We need the piece that holds a cargo drone's nose or tail arm on the frame; 100 a year.

Datum: the middle of the frame's flat end face, at its lower edge, z up. The face is 64 mm high and has M6 threads, 12 mm deep, at x ±37, z 12 and 52.

The arm ends in an aluminium tube, 50 mm outside and 40 inside, which is bonded in. Its axis leaves the face at x 0, z 25.2 and rises 8.4° outward. The tube's inner end lies 27 mm from the face along that axis. Six leads pass from the frame into the tube, through a 30 mm hole in the face at x 0, z 28.

The rotors pull upward with 608 N, square to the arm, 820 mm from the face along the axis.

Stay above z 0, where a cover plate lies, below z 70, within x ±57, where the plate's drain holes begin, and within 100 mm of the face. It flies in rain.

The rotors put 608 x 0.82 = 499 N m on the face, and the mount must turn a square face into an 8.4° rise. I mill it from 6061-T6 in one piece, so no weld softens the seat.

A 60 mm boss grips the tube over 52 mm. Its bore is 50.2, which leaves 0.1 mm all round for glue, and two cross holes of 5.1 mm take dowels at the sides, where bending stress is least. At the bore's floor the boss sees 608 x 793 / 10,800 mm³ = 45 MPa. A 40 mm hole behind it matches the tube's inside, so the leads meet no step.

The base is 92 x 64 mm. Its outer face is square to the boss, so base and boss are cut from one direction; its thickness runs from 21 mm at the bottom to 11.5 at the top. Four M6 screws sit in 11 mm counterbores on 10 mm of metal. Pivoting on the top edge, each lower screw takes 499 / 0.052 / 2 = 4.8 kN at most. The boss is trimmed flat at z 0.

The model, in CadQuery:

```python
"""End mount. Carries the nose or tail arm at its rise. The frame's end face lies at y = 484 here, not at 0, and the arm leaves toward +y."""

import math
import cadquery as cq

FRAME_Z, FRAME_H = 703, 64
END_POD_Y, END_POD_Z, END_RISE = 1295, 848, 8.4
END_ARM = 570  # rotor axis to the hinge's stop face
TUBE_D = 50
GLUE = 0.2
CABLE_BORE = 40
DOWEL_HOLE = 5.1
CLEAR = {3: 3.4, 4: 4.5, 5: 5.5, 6: 6.6, 8: 9, 12: 13.5}
ROOT_L = 100
ROOT_DEPTH = 46
STUB_GRIP = 52
END_STUB_L = 169
POCKET_R = 5.5
MEMBER_Y = 484
MEMBER_RIB_X = 37
MOUNT_W, MOUNT_T, MOUNT_D, MOUNT_SEAT, MOUNT_SCREW_Z = 92, 14, 60, 10, (12, 52)
BOTH = (1, -1)

rise = math.radians(END_RISE)
along = END_ARM + ROOT_L - ROOT_DEPTH + END_STUB_L
seat_y = END_POD_Y - along * math.cos(rise)
seat_z = END_POD_Z - FRAME_Z - along * math.sin(rise)
END_SEAT = cq.Plane(
    origin=(0, seat_y, seat_z),
    xDir=(1, 0, 0),
    normal=(0, math.cos(rise), math.sin(rise)),
)
reach = (seat_y - MEMBER_Y) / math.cos(rise)

# plate, its outer face square to the arm
plate = (
    cq.Workplane("XZ", origin=(0, MEMBER_Y, FRAME_H / 2))
    .rect(MOUNT_W, FRAME_H)
    .extrude(-2 * MOUNT_T)
    .edges("|Y")
    .fillet(POCKET_R)
)
beyond = cq.Workplane(END_SEAT).workplane(offset=MOUNT_T + 3 - reach).rect(200, 200).extrude(60)

# socket, cut flat at the frame's underside
socket = (
    cq.Workplane(END_SEAT)
    .workplane(offset=MOUNT_T - reach)
    .circle(MOUNT_D / 2)
    .extrude(STUB_GRIP + reach - MOUNT_T)
)
below = cq.Workplane("XY", origin=(0, MEMBER_Y, 0)).rect(200, 300).extrude(-50)
mount = plate.cut(beyond).union(socket).cut(below)

# tube seat, cable bore and dowel holes
mount = mount.cut(cq.Workplane(END_SEAT).circle((TUBE_D + GLUE) / 2).extrude(STUB_GRIP))
mount = mount.cut(cq.Workplane(END_SEAT).circle(CABLE_BORE / 2).extrude(-2 * reach))
dowel = END_SEAT.toWorldCoords((0, 0, STUB_GRIP / 2))
mount = mount.cut(
    cq.Workplane("YZ", origin=dowel.toTuple())
    .circle(DOWEL_HOLE / 2)
    .extrude(MOUNT_D / 2, both=True)
)

# counterbored screw holes
screws = [(s * MEMBER_RIB_X, z) for z in MOUNT_SCREW_Z for s in BOTH]
mount = mount.cut(
    cq.Workplane("XZ", origin=(0, MEMBER_Y, 0))
    .pushPoints(screws)
    .circle(CLEAR[6] / 2)
    .extrude(-MOUNT_SEAT)
)
mount = mount.cut(
    cq.Workplane("XZ", origin=(0, MEMBER_Y + MOUNT_SEAT, 0))
    .pushPoints(screws)
    .circle(11 / 2)
    .extrude(-MOUNT_T)
)

result = mount
```
